- Carries torque from a thin aluminium wheel to the next gear of a servo's train, and is the bearing for both on a fixed, hardened pin of 1.47 mm.
- Datum: the wheel's lower face, z up along the pin. The wheel is 1.0 mm thick with a 2.4 mm bore.
- It drives a brass wheel of 50 teeth, module 0.3, 20 degrees, shift -0.4, at 9.0 mm centres, with its teeth at z 1.45 to 2.65.
- A bush flange lies at z -0.1, and another gear starts at z 3.1. Both limit the end play.
- Torque at stall: 29 mN m, either way. Speed up to about 2,650 rpm, in grease.
- Wanted: 50,000 a year.

Centres of 9.0 mm at module 0.3 leave 10 teeth for this gear. So few would be undercut, and a shift of +0.4 nearly cures that. The tooth force is 29 / 1.5 = 19 N on a 1.2 mm face, and each tooth works five times per turn of the brass wheel, so I use 42CrMo4, nickel plated.

It is turned in one piece with its spigot, knurled, reamed and hobbed. The spigot is 2.44 mm, pressed into the wheel with 0.04 of grip. The teeth stand out to 3.84 mm, so the wheel seats against their ends. They are 2 mm long and overlap the brass wheel on both sides.

The spigot's wall is only 0.46 mm and closes when pressed in. I therefore ream the bore to 1.52, so that it ends near 1.50 there and still turns freely on the pin.

CAD program (FreeCAD, mm):

```python
"""First pinion."""

import math
import FreeCAD as App
import Part
from FreeCAD import Vector

PINION_1 = (0.3, 10, 0.4, 0.02)
PRESSURE_ANGLE = 20
LEAD_IN = 0.15
BORE_LEAD = 0.1
BORE_1 = 1.52
KNURL_GRIP = 0.04
WHEEL_1_T = 1
PINION_1_T = 2
SPIGOT_1 = 2.4


def polar(r, degrees, z=0):
    return Vector(r * math.cos(math.radians(degrees)), r * math.sin(math.radians(degrees)), z)


def circles(shape, d):
    """Full round edges of one diameter."""
    return [e for e in shape.Edges
            if isinstance(e.Curve, Part.Circle) and len(e.Vertexes) == 1 and abs(2 * e.Curve.Radius - d) < 0.01]


def tip_d(gear):
    module, teeth, shift, _ = gear
    return module * (teeth + 2 + 2 * shift)


def gear_outline(gear, z=0):
    """Involute spur teeth, the first on +X."""
    module, teeth, shift, thinning = gear
    alpha = math.radians(PRESSURE_ANGLE)
    pitch, tip = module * teeth / 2, tip_d(gear) / 2
    base, root = pitch * math.cos(alpha), tip - 2.25 * module
    thickness = module * (math.pi / 2 + 2 * shift * math.tan(alpha)) - thinning

    def flank(r, at, side):
        roll = math.acos(min(1, base / r))
        return polar(r, at + side * math.degrees(thickness / pitch / 2 + math.tan(alpha) - alpha - math.tan(roll) + roll), z)

    start, step = max(base, root), 360 / teeth
    middle = (start + tip) / 2
    edges = []
    for k in range(teeth):
        at = k * step
        if start > root:
            edges.append(Part.LineSegment(flank(root, at, -1), flank(start, at, -1)).toShape())
        edges.append(Part.Arc(flank(start, at, -1), flank(middle, at, -1), flank(tip, at, -1)).toShape())
        edges.append(Part.Arc(flank(tip, at, -1), polar(tip, at, z), flank(tip, at, 1)).toShape())
        edges.append(Part.Arc(flank(tip, at, 1), flank(middle, at, 1), flank(start, at, 1)).toShape())
        if start > root:
            edges.append(Part.LineSegment(flank(start, at, 1), flank(root, at, 1)).toShape())
        edges.append(Part.Arc(flank(root, at, 1), polar(root, at + step / 2, z), flank(root, at + step, -1)).toShape())
    return Part.Face(Part.Wire(edges))


gear = PINION_1
width = PINION_1_T
spigot_d = SPIGOT_1
spigot_l = WHEEL_1_T
bore = BORE_1

part = Part.makeCylinder((spigot_d + KNURL_GRIP) / 2, spigot_l)
part = part.makeChamfer(LEAD_IN, [e for e in part.Edges if e.BoundBox.ZMax < 0.01])
part = part.fuse(gear_outline(gear, spigot_l).extrude(Vector(0, 0, width))).removeSplitter()
part = part.cut(Part.makeCylinder(bore / 2, spigot_l + width))
part = part.makeChamfer(BORE_LEAD, circles(part, bore))

result = part
Part.show(result)
```
